The back of a bag sealer's housing is open for wiring and service, and needs a cover. Seen from behind, x runs right from the middle and z up from the bench, in mm.

- The housing measures 562 wide and z 10 to 275 outside. Its flat rim leaves an opening of x ±264, z 30 to 258.
- The rim has M4 threads at (±270,23), (±270,143.5), (±270,264), (±90,23) and (±90,264).
- There are 220 V terminals inside: no finger may reach in, and only a tool may open it.
- A fan 92 mm square, centred at (-10,192) and 103 mm inside, draws its air through this part: 58 m³/h at most. The air leaves in front through 3,300 mm², and the cover should not throttle it further.
- An earth wire ends at (-30,55), on an M4 stud.
- Dry packing rooms; 3,000 a year.

Air has to get in and fingers have to stay out, so the openings are many and narrow. I use 57 upright slots of 40 x 4 mm, in three rows of 19. A finger can't pass 4 mm. Together they open 57 x 157 = 8,900 mm², 2.7 times the outlet, and at 58 m³/h the air enters at only 1.8 m/s. Bars of 6 mm remain between the slots and 10 mm between the rows.

The cover carries no load and lies on a flat rim with ten screws, so it needs no bends. Flat DC01 of 1.2 mm will do, punched and powder coated, at about 1.3 kg. It measures 556 x 261 mm, which keeps its edges 2 to 3 mm inside the housing's outline, and its corners are rounded to 3 mm.

The screw holes are 4.5 mm. A 4 mm hole takes a clinched earth stud that is flush outside. The stud goes in before the coating, and its thread and a spot of 12 mm round it on the inside are masked, because the earth wire's ring needs bare steel.

The model, in FreeCAD:

```python
"""Rear cover, drawn lying flat: x runs right as seen from behind, y is the height above the bench, and z runs outward from the rim."""

import FreeCAD as App
import Part
from FreeCAD import Vector

CLEAR_M4 = 4.5
M4 = 4
TOP = 275
SOLE_Z = 10
COVER_T = 1.2
PLATE_HALF = 278
RIM_X = 270
RIM_LOW = 23
RIM_HIGH = 264
RIM_SCREWS = [(x, z) for z in (RIM_LOW, RIM_HIGH) for x in (-RIM_X, -90, 90, RIM_X)] + [(s * RIM_X, (RIM_LOW + RIM_HIGH) / 2) for s in (-1, 1)]
VENTS, VENT = [(10 * k, z) for k in range(-9, 10) for z in (115, 165, 215)], (40, 4)  # in the rear cover
COVER_EARTH = (30, 55)


def oblong(length, width, height, r, at=(0, 0)):
    """A plate centred on at, with its upright edges rounded."""
    box = Part.makeBox(length, width, height, Vector(at[0] - length / 2, at[1] - width / 2, 0))
    upright = [e for e in box.Edges if e.BoundBox.ZLength > height / 2]
    return box.makeFillet(r, upright)


def holes(places, d, start, end):
    return [Part.makeCylinder(d / 2, end - start, Vector(x, y, start)) for x, y in places]


def slots(places, length, width, start, end):
    """Round-ended slots along y."""
    r = width / 2
    h = length / 2 - r
    a, b = Vector(r, -h, start), Vector(r, h, start)
    c, d = Vector(-r, h, start), Vector(-r, -h, start)
    wire = Part.Wire([
        Part.LineSegment(a, b).toShape(),
        Part.Arc(b, Vector(0, h + r, start), c).toShape(),
        Part.LineSegment(c, d).toShape(),
        Part.Arc(d, Vector(0, -h - r, start), a).toShape(),
    ])
    slot = Part.Face(wire).extrude(Vector(0, 0, end - start))
    return [slot.translated(Vector(x, y, 0)) for x, y in places]


part = oblong(2 * PLATE_HALF, TOP - SOLE_Z - 4, COVER_T, 3, (0, (TOP + SOLE_Z) / 2))
cuts = holes(RIM_SCREWS, CLEAR_M4, 0, COVER_T)
cuts += holes([(-COVER_EARTH[0], COVER_EARTH[1])], M4, 0, COVER_T)  # flush clinch stud M4
cuts += slots(VENTS, *VENT, 0, COVER_T)

result = part.cut(cuts)
Part.show(result)
```
